A drawer must stop by itself at full stroke, yet come right out when a finger presses on each side. Design the sprung stop that does this, two to a drawer and 20,000 a year. It lies on the inner face of the drawer's side, 1.2 mm thick, on an M3 stud; a 3.4 mm hole 13 mm ahead of the stud is there to keep it from turning. A window 7 mm high, from 36.5 to 53.5 mm ahead, lets it reach the housing's side, also 1.2 mm thick, across a gap of 0 to 1.4 mm. There it runs in a slot 7 mm high, whose front end it must meet 52 mm ahead of the stud. The finger comes in through a 28 by 22 mm window centred 84 mm ahead. One stop may have to take a whole 150 N yank, and the drawer must go back in without pressing.

A single acetal moulding can be spring, stop and button at once. The leaf is 3 mm thick, 14 wide and 106 long. Pressed 7 mm at the finger window, about 80 mm from its clamped end, it strains by 3 × 3 × 7 / (2 × 80²) = 0.5% and needs about 4 N.

The nose stands 4.4 mm high. That puts it 1.8 mm into the slot when the gap is widest, still right through the 1.2 mm sheet. It is 4 mm wide, so 150 N bears at 31 MPa. Its front is square to hold, and the load tips the leaf against the drawer's side, not away from it. Behind is a 20° ramp that lets the drawer click back in.

A 3 mm peg, 1.2 mm high, sits in the locating hole without standing out of the drawer. The shape is symmetric about its length, so one mould with two plates and no slides serves both sides.

CAD program (FreeCAD, mm):

```python
"""Stop latch. Origin: its stud, on the face that lies against the drawer's side; x runs to the front. Fits both sides."""

import math

import FreeCAD as App
import Part
from FreeCAD import Vector

T = 1.2
CORNER_R = 2
LATCH_W = 14
LATCH_T = 3
LATCH_TAIL = 6
LATCH_L = 100
NOSE_AT = 52
NOSE_L = 14
NOSE_W = 4
NOSE_H = 4.4
NOSE_RAMP = 20
LATCH_PEG_AT, LATCH_HOLE, PEG_LEAD = 13, 3.2, 0.3  # a peg in the drawer's side keeps it from turning on its stud
DRAFT = 1
PEG_D = 3


def prism(points, along):
    points = [Vector(*p) for p in points]
    return Part.Face(Part.makePolygon(points + points[:1])).extrude(Vector(*along))


# Latch: two drafted bars that cross, and a quarter of a cone in each corner
r = 2 * CORNER_R
inset = LATCH_T * math.tan(math.radians(DRAFT))
x0, x1 = r - LATCH_TAIL, LATCH_L - r
y1 = LATCH_W / 2 - r
lengthwise = prism(
    [
        (x0, -LATCH_W / 2, 0),
        (x0, LATCH_W / 2, 0),
        (x0, LATCH_W / 2 - inset, -LATCH_T),
        (x0, -LATCH_W / 2 + inset, -LATCH_T),
    ],
    (x1 - x0, 0, 0),
)
crosswise = prism(
    [
        (-LATCH_TAIL, -y1, 0),
        (LATCH_L, -y1, 0),
        (LATCH_L - inset, -y1, -LATCH_T),
        (-LATCH_TAIL + inset, -y1, -LATCH_T),
    ],
    (0, 2 * y1, 0),
)
corner = Part.makeCone(r - inset, r, LATCH_T, Vector(0, 0, -LATCH_T), Vector(0, 0, 1), 90)
corners = [
    corner.rotated(Vector(0, 0, 0), Vector(0, 0, 1), angle).translated(Vector(x, y, 0))
    for x, y, angle in [(x1, y1, 0), (x0, y1, 90), (x0, -y1, 180), (x1, -y1, 270)]
]
latch = lengthwise.multiFuse([crosswise] + corners).removeSplitter()
latch = latch.cut(Part.makeCylinder(LATCH_HOLE / 2, LATCH_T, Vector(0, 0, -LATCH_T)))

# Peg, no higher than the drawer's side is thick
peg = Part.makeCylinder(PEG_D / 2, T, Vector(LATCH_PEG_AT, 0, 0))
peg = peg.makeChamfer(PEG_LEAD, [e for e in peg.Edges if e.BoundBox.ZMin > T / 2])

# Nose: square in front, and a ramp behind on which the drawer clicks back in
nose_x = NOSE_AT - NOSE_L
nose_inset = NOSE_H * math.tan(math.radians(DRAFT / 2))
side_view = prism(
    [
        (nose_x, -NOSE_W, 0),
        (NOSE_AT, -NOSE_W, 0),
        (NOSE_AT - nose_inset, -NOSE_W, NOSE_H),
        (nose_x + NOSE_H / math.tan(math.radians(NOSE_RAMP)), -NOSE_W, NOSE_H),
    ],
    (0, 2 * NOSE_W, 0),
)
front_view = prism(
    [
        (nose_x - 1, -NOSE_W / 2, 0),
        (nose_x - 1, NOSE_W / 2, 0),
        (nose_x - 1, NOSE_W / 2 - nose_inset, NOSE_H),
        (nose_x - 1, -NOSE_W / 2 + nose_inset, NOSE_H),
    ],
    (NOSE_L + 2, 0, 0),
)
nose = side_view.common(front_view)

result = latch.multiFuse([peg, nose]).removeSplitter()
Part.show(result)
```
